- Connects an eccentric on a sewing machine's main shaft to the rocking needle lever, and splashes oil in the closed crank chamber.
- Large end: holds a drawn-cup needle bearing, 37 mm outside and 12 mm wide, which runs on the eccentric (throw 7 mm).
- Small end: turns on a hard 8 mm shoulder screw, 6.2 mm long, in the lever's side. Centre distance 49.9 mm.
- The bearing's lever-side face is level with the rod's face at the screw; the bearing extends away from the lever.
- Load: about 600 N, push and pull, 4,500 times a minute.
- From the shaft's axis: chamber wall 31 mm away on the side opposite the lever; oil level 38 mm below; floor 47 mm below.
- When the small end is in place, the line from it to the shaft rises at 21°.
- Quantity: 400 a year.

The small end rocks on a hard screw in oil mist, so I make the whole rod of phosphor bronze and save a bush. The pressure there is 600/(8 x 6) = 12.5 MPa.

The rod is 6 mm thick, which leaves 0.2 mm of play on the shoulder. The large eye grows to 12 mm on the side away from the lever, to hold the bearing over its full width. Its bore of 36.96 mm grips the thin cup. The eye's radius is 22 mm; with the 7 mm throw it reaches 29 mm and clears the wall by 2 mm.

The weakest section is beside the 8 mm hole: 6 x 6 mm in all, at about 17 MPa.

A dipper points straight down and ends 37 mm from the eye's centre. At the bottom of the turn it is 44 mm below the shaft, 6 mm into the oil and 3 mm off the floor.

The rod is milled from a block. Both eyes are finished in one set-up, so they stay parallel.

The part in CadQuery (millimetres):

```python
"""Needle rod. The wide eye takes a drawn cup needle bearing; the dipper reaches 6 into the oil.

Built about the small end's axis, with x toward the wide eye and z toward the lever; in the machine, x rises at 21 degrees.
The shaft and the lever's pivot are given as they stand in the machine: across, then up."""

from math import acos, atan2, cos, degrees, dist, radians, sin
import cadquery as cq

SHAFT_Z = 194
RUN = 0.03
LEVER_PIVOT = (-56, 199)
SHORT_ARM = 26
SHORT_ANGLE = -52
NEEDLE_THROW = 7


def polar(r, angle, about=(0, 0)):
    return about[0] + r * cos(radians(angle)), about[1] + r * sin(radians(angle))


def bearing(a, b):
    return degrees(atan2(b[1] - a[1], b[0] - a[0]))


SHORT_PIN = polar(SHORT_ARM, SHORT_ANGLE, LEVER_PIVOT)
NEEDLE_PHASE = bearing(SHORT_PIN, (0, SHAFT_Z))
NEEDLE_ECC = polar(NEEDLE_THROW, NEEDLE_PHASE, (0, SHAFT_Z))


def belt(a, b):
    """The outline of a belt round two circles (x, y, r)."""
    lean = degrees(acos((a[2] - b[2]) / dist(a[:2], b[:2])))
    along = bearing(a, b)
    return (
        cq.Workplane("XY")
        .moveTo(*polar(a[2], along - lean, a))
        .lineTo(*polar(b[2], along - lean, b))
        .threePointArc(polar(b[2], along, b), polar(b[2], along + lean, b))
        .lineTo(*polar(a[2], along + lean, a))
        .threePointArc(polar(a[2], along + 180, a), polar(a[2], along - lean, a))
        .close()
    )


BEARING_SEAT = 36.96  # R6, as a drawn cup asks in bronze

long = dist(SHORT_PIN, NEEDLE_ECC)
dipper = polar(34, -90 - NEEDLE_PHASE, (long, 0))

rod = (
    belt((0, 0, 7), (long, 0, 8)).extrude(6)
    .union(cq.Workplane("XY").moveTo(long, 0).circle(22).extrude(6))
    .union(belt((long, 0, 8), (*dipper, 3)).extrude(6))
)
rod = (
    rod.edges("|Z")
    .filter(lambda e: 10 < e.Center().x < long + 5 and dist((e.Center().x, e.Center().y), (long, 0)) < 23)
    .fillet(5.2)
)

result = (
    rod.union(cq.Workplane("XY", origin=(0, 0, -6)).moveTo(long, 0).circle(21.5).extrude(6))
    .copyWorkplane(cq.Workplane("XY", origin=(0, 0, 6)))
    .pushPoints([(0, 0)])
    .hole(8 + RUN, 6)
    .pushPoints([(long, 0)])
    .hole(BEARING_SEAT, 12)
)
```
